Two freezing stations in a cryostat's cold shelf must get colder than the shelf itself, down to −50 °C, and this part carries their tissue discs above a single 30 × 30 mm Peltier module. Measured from the centre of the module's upper face, discs of 25 or 30 mm with stems 6 × 14 mm stand at x = ±25, their undersides 16 mm up. The shelf surrounds the part with a round-ended recess, 88 × 38 mm, whose rim is 8 mm up; from below come M3 screws at (−20, −10) and (20, 10), reaching 9 mm above the module, and a temperature probe, 4 × 12 mm, at (22, −10), and we need 400 parts a year for a chamber that is wiped with 70% ethanol.

Cold has to spread from a small module to two discs beside it, so the block is milled aluminium. It is 84 × 34 × 16 mm with round ends centred on the stations. A 30 mm disc therefore rests fully on metal, with 2 mm to spare. The same outline leaves 2 mm of air to the recess, without which the warmer shelf would feed heat straight into the block.

The 6.3 mm stem bores go right through. They lie almost 7 mm outside the module's edge, and a 14 mm stem ends 2 mm above the underside. The screw threads are 10 mm deep and their core holes 11.5 mm, so the top face stays closed. The probe's bore, 4.1 × 12 mm, passes about 5 mm from one stem bore, so it reads the temperature close to the tissue.

The model, in build123d:

```python
"""Peltier block."""

from math import radians, sin, tan
from build123d import *

Z = Vector(0, 0, 1)
ADD = Mode.ADD
CUT = Mode.SUBTRACT
PITCH = {3: 0.5, 4: 0.7, 5: 0.8, 6: 1, 8: 1.25, 10: 1.5, 12: 1.75}
BOTH = (-1, 1)
SHELF_Z = (760, 784)
STATION_Z = 792
LEFT_ROW = 194
STATIONS = (75, 125, 158, 189, 220)
PELTIER_X, PELTIER_Z, PELTIER_LEAD = 100, 772, (122, 184)
PELTIER_SCREWS = [(PELTIER_X + s * 20, LEFT_ROW + s * 10, SHELF_Z[0]) for s in BOTH]


def spot(axis, u, v, w):
    return Vector({"x": (w, u, v), "y": (u, w, v), "z": (u, v, w)}[axis])


def rounded(points, radii, closed=True):
    """A wire through the points, with its corners rounded."""
    corners = []
    for k, (p, r) in enumerate(zip(points, radii)):
        a, b = (points[k - 1] - p).normalized(), (points[(k + 1) % len(points)] - p).normalized()
        half = radians(a.get_angle(b)) / 2
        corners.append((p + a * (r / tan(half)), p + (a + b).normalized() * (r / sin(half) - r), p + b * (r / tan(half))) if r else (p,))
    edges = []
    for this, following in zip(corners, corners[1:] + corners[:closed]):
        edges += [Edge.make_three_point_arc(*this)] if len(this) > 1 else []
        edges += [Edge.make_line(this[-1], following[0])] if (this[-1] - following[0]).length > 1e-5 else []
    return Wire(edges)


def section(axis, points, level=0):
    return Face(rounded([spot(axis, *p[:2], level) for p in points], [sum(p[2:]) for p in points]))


def prism(axis, points, span, mode=ADD):
    extrude(section(axis, points, min(span)), max(span) - min(span), dir=spot(axis, 0, 0, 1), mode=mode)


def oblong(u, v, r=0):
    return [(u[0], v[0], r), (u[1], v[0], r), (u[1], v[1], r), (u[0], v[1], r)]


def about(half, middle=0):
    return middle - half, middle + half


def block(x, y, z, mode=ADD, r=0):
    prism("z", oblong(x, y, r), z, mode)


def rods(d, places, way, length, mode=ADD):
    add([Solid.make_cylinder(d / 2, length, Plane(origin=p, z_dir=way)) for p in places], mode=mode)


def holes(d, places, way, depth):
    rods(d, places, way, depth, CUT)


def tapped(d, places, way, depth):
    """Blind threads, with the core hole three pitches deeper."""
    holes(d, places, way, depth)
    holes(round(d - PITCH[d] + 0.01, 1), places, way, depth + 3 * PITCH[d])


def island(first, last, y, r, z, mode=ADD):
    block((first - r, last + r), about(r, y), z, mode, r)


height = STATION_Z - PELTIER_Z - 4
with BuildPart() as p:
    island(STATIONS[0] - PELTIER_X, STATIONS[1] - PELTIER_X, 0, 17, (0, height))
    holes(6.3, [(x - PELTIER_X, 0) for x in STATIONS[:2]], Z, height)
    holes(4.1, [(PELTIER_LEAD[0] - PELTIER_X, PELTIER_LEAD[1] - LEFT_ROW)], Z, 12)  # for its probe
    tapped(3, [(x - PELTIER_X, y - LEFT_ROW) for x, y, _ in PELTIER_SCREWS], Z, 10)

result = p.part
```
